When a petrol lighter's lid shuts, this piece must put out the flame and close off the wick. It hangs from the lid, which swings on a hinge; taking the hinge axis as datum with the lid shut, the wick's axis is 17.2 mm in front, and the lid offers a flat seat 0.7 mm above, with Ø4.7 of clear room round the wick's axis. The wick is 2.6 mm across with a rounded top 3.6 mm below the datum, and it stands in a tube with a 45° bevel, Ø4.1 at 6.3 mm below and Ø3.5 at 6.0 mm below. The hinge spring supplies about 2 N at the wick; yearly need, 300.

It has to exclude air, meet the tube before anything else touches, and pass the wick while moving on an arc. A bell turned from nickel silver does this, silver-soldered into the lid, since it closes over a flame.

The length of 7.1 mm follows from the seat and the tube's bevel. The mouth is bevelled at 45° from Ø4.3 to Ø3.9, so it centres itself on the tube and seals on a narrow ring, where 2 N is enough to keep the faces together.

The bore is the tight size. As the lid rises, the rear of the rim first moves forward, towards the wick. With a 3.9 mm bore it clears a trimmed wick by about 0.1 mm. The outside is Ø4.6, which leaves 0.05 mm for solder in the lid and a 0.35 mm wall. The closed end is 1 mm thick.

The model, in CadQuery:

```python
"""Snuffer, mouth down as with the lid shut.

The origin is the centre of the mouth, 17.2 mm in front of the hinge axis and 6.4 mm below it.
DECK_Z, PIVOT_Z and SNUFFER_Z are heights above the foot of the lighter's case.
"""

import cadquery as cq

HEIGHT = 36
DECK_Z = 24.4
PIVOT_Z = 34.4
ARM_BACK = HEIGHT - PIVOT_Z
HOOD_ROOF = 1.3
ROOF_SEAT = 0.4
CEILING = ARM_BACK - HOOD_ROOF
TUBE_HEIGHT = 4
TUBE_HEAD = 4.1
TUBE_BEVEL = 0.3
SNUFFER_D, SNUFFER_MOUTH, SNUFFER_BORE, SNUFFER_END = 4.6, 4.3, 3.9, 1  # its bevel is lapped on the tube's before plating
SNUFFER_Z = DECK_Z + TUBE_HEIGHT - TUBE_BEVEL - (SNUFFER_MOUTH - TUBE_HEAD) / 2
SNUFFER_LENGTH = PIVOT_Z + CEILING + ROOF_SEAT - SNUFFER_Z


def turned(*outline):
    """A round piece about z, from its half section as (diameter, z)."""
    return (
        cq.Workplane("XZ")
        .polyline([(d / 2, z) for d, z in outline])
        .close()
        .revolve(360, (0, 0), (0, 1))
    )


depth = SNUFFER_LENGTH - SNUFFER_END

result = turned(
    (SNUFFER_MOUTH, 0),
    (SNUFFER_D, 0),
    (SNUFFER_D, SNUFFER_LENGTH),
    (0, SNUFFER_LENGTH),
    (0, depth),
    (SNUFFER_BORE, depth),
    (SNUFFER_BORE, (SNUFFER_MOUTH - SNUFFER_BORE) / 2),
)
```
